The side plates of a model loader's bucket are 1.5 mm steel, and their sloping front edges cut through sand and stones. Each edge needs replaceable strips on both faces to stiffen it and take the wear.

- Datum: the plate's straight front edge, at the middle of one strip.
- The plate has two 1.7 mm holes, 12 mm either side of the datum and 9 mm in from the edge. The same holes serve the strip on the opposite face.
- The next strip's middle is 41 mm along the edge; the two must not touch.
- The plate's edge must cut first, ahead of the strip.
- Worst load: the machine's whole push, about 310 N, caught on one strip along the plate.
- Damp sand, outdoors.
- 2,400 a year.

The strip is a flat profile, so it is laser-cut from 1.5 mm S235 and needs no tool. With one on each face, the plate's edge grows from 1.5 to 4.5 mm thick.

It is 38 mm long, which leaves 3 mm to the next strip at the 41 mm pitch. Its front edge lies 0.5 mm behind the plate's, so the plate cuts first. The body is only 6 mm wide. The holes sit deeper than that, so two rounded lobes of 2.8 mm radius reach in to them and leave 1.95 mm of steel around each 1.7 mm hole.

Small rivets through both strips and the plate hold it, and can be drilled out when it is worn. At worst the 310 N push catches one end of the strip, 19 mm from its middle, and the nearer 1.6 mm rivet takes 310 × (19 + 12) / 24 = 400 N. It presses on its hole with 400 / (1.6 × 1.5) = 167 MPa, which mild steel carries. The shear in the rivet itself is 400 / 2.01 = 199 MPa. Mild steel breaks in shear at about 0.6 × 360 = 216 MPa, which is too close, so the rivets must be stainless steel, which stands about 0.6 × 500 = 300 MPa. The outline is symmetrical, so one piece fits either face and either side of the bucket.

The part in CadQuery (millimetres):

```python
"""Side guard."""

import math
import cadquery as cq

BUCKET_T = 1.5
GUARD_L = 38

LUG_Y, LUG_Z, LUG_R = GUARD_L / 2 - 7, -9, 2.8

# The lug's flanks run from the plate's lower edge, tangent to its round end
rise, reach = -6.5 - LUG_Z, 16 - LUG_Y
angle = math.atan2(rise, reach) - math.acos(LUG_R / math.hypot(reach, rise))
dy, dz = LUG_R * math.cos(angle), LUG_R * math.sin(angle)

plate = (
    cq.Workplane("YZ")
    .center(0, -3.5)
    .rect(GUARD_L, 6)
    .extrude(BUCKET_T)
    .edges("|X and >Z")
    .fillet(1)
)

lug = (
    cq.Workplane("YZ")
    .moveTo(16, -6.5)
    .lineTo(LUG_Y + dy, LUG_Z + dz)
    .threePointArc((LUG_Y, LUG_Z - LUG_R), (LUG_Y - dy, LUG_Z + dz))
    .lineTo(8, -6.5)
    .close()
    .extrude(BUCKET_T)
)

holes = (
    cq.Workplane("YZ")
    .pushPoints([(way * LUG_Y, LUG_Z) for way in (1, -1)])
    .circle(1.7 / 2)
    .extrude(BUCKET_T)
)

result = plate.union(lug).union(lug.mirror("XZ")).cut(holes)
```
